Vacuum enters a robot's wrist shaft from the side, through a soft tube in the link around it. The shaft turns 65 degrees each way, so the inlet must lead the tube round it.

1. The shaft's head is 30 mm in diameter. A radial hole of 2.05 mm runs from its surface to the axis and meets a vertical air passage of 2.2 mm there, which must stay open.
2. The free height beside the head is 3.5 mm. The hole's centre is 1.8 mm above its floor.
3. The link's wall is at radius 26.3 mm.
4. The tube is 2.5 mm outside and 1.5 mm inside. It should leave clockwise, seen from above, nearly along a circle round the shaft.
5. Loads are -50 kPa and a slight pull. Annual need: 60.

The tube itself nearly fills the height, so the inlet can be no thicker than a pipe inside it. I use 304 capillary, 2 mm outside with a 1.4 bore, and stretch the tube over its end.

The straight start is 6.5 long. Six of that is glued in the head, and its inner end stops 9 mm from the axis, well clear of the air passage.

Half a millimetre outside the head the pipe bends 110 degrees clockwise at R3. A right angle would aim the tube away from the shaft; the extra 20 degrees brings it within 5 degrees of the tangent. The pipe stays within about 20 mm of the axis, clear of the wall. A 4 mm straight at the end holds the tube. All of it lies in one plane, so a single bend makes it.

CAD program (CadQuery, mm):

```python
"""Wrist pipe, drawn upside down: z points down in the robot, so the bend toward y is clockwise seen from above.
The origin is the middle of its inner end, 9 mm from the shaft's axis; x points outward."""

import math
import cadquery as cq

PIPE_WALL = 0.3

# a capillary that starts along x and bends toward y
d, r, end = 2, 3, 4
feed, bend = 6.5, 110

# A pipe's centre line
angle = math.radians(bend)
pipe_line = (
    cq.Workplane("XY")
    .lineTo(feed, 0)
    .threePointArc(
        (feed + r * math.sin(angle / 2), r - r * math.cos(angle / 2)),
        (feed + r * math.sin(angle), r - r * math.cos(angle)),
    )
    .line(end * math.cos(angle), end * math.sin(angle))
)

tube = (
    cq.Workplane("YZ")
    .circle(d / 2)
    .circle(d / 2 - PIPE_WALL)
    .sweep(pipe_line)
)

result = tube
```
